- Joins the hinged ends of two lifting arms in a scissor-lift table, so that they swing as one about a 20 mm axle.
- Positions are from the middle of the part. One pair of arms is centred at ±154.5 mm and the other pair at ±185.5 mm. The same part should serve both.
- The arms are steel tubes 25 mm wide, with 30.2 mm cross holes.
- At each end the axle runs in a plastic bush: 23 mm outside, 20 mm long, with a flange 30 mm in diameter and 1.5 mm thick.
- The assembly turns between two channel webs whose inner faces are 464 mm apart.
- Worst load, as the lift starts: 3,350 N from each inner arm, carried by the bush on that side.
- Slow swings of about 50 degrees, 15 dogs a day, no greasing.
- Two per table, 3,000 a year.

Each arm pushes 65 mm inboard of its bush, so the part works mainly in bending: 3,350 x 65 = 218 N·m. A 30 mm tube with 4 mm wall has a section modulus of 1,880 mm³, which gives 116 MPa. I choose S355, which welds well and leaves reserve if one arm takes more than its share.

The 30 mm outside slides through the arms' holes with 0.2 mm of play for welding. The 22 mm bore clears the axle by 1 mm all round, so only the bushes touch it.

Each end has a 23 mm seat, 22 mm deep, with a 0.5 mm lead-in for pressing. The seats are bored after the arms are welded on, because welding would pull finished ones out of line. At 459 mm long, with both flanges in place, the tube has 1 mm of side play at each end. The seats are masked when the arms are coated.

The part in CadQuery (millimetres):

```python
"""Pivot tube."""

import cadquery as cq

PIVOT_TUBE_D, PIVOT_TUBE_WALL, PIVOT_TUBE_L = 30, 4, 459
LEAD_IN = 0.5
AXLE_BUSH_D = 23
AXLE_SEAT = 22


def ring(outside, inside, length):
    return (
        cq.Workplane("XY")
        .circle(outside / 2)
        .circle(inside / 2)
        .extrude(length / 2, both=True)
    )


result = (
    ring(PIVOT_TUBE_D, PIVOT_TUBE_D - 2 * PIVOT_TUBE_WALL, PIVOT_TUBE_L)
    .faces(">Z")
    .workplane(origin=(0, 0, 0))
    .cskHole(AXLE_BUSH_D, AXLE_BUSH_D + 2 * LEAD_IN, 90, AXLE_SEAT)
    .faces("<Z")
    .workplane(origin=(0, 0, 0))
    .cskHole(AXLE_BUSH_D, AXLE_BUSH_D + 2 * LEAD_IN, 90, AXLE_SEAT)
)
```
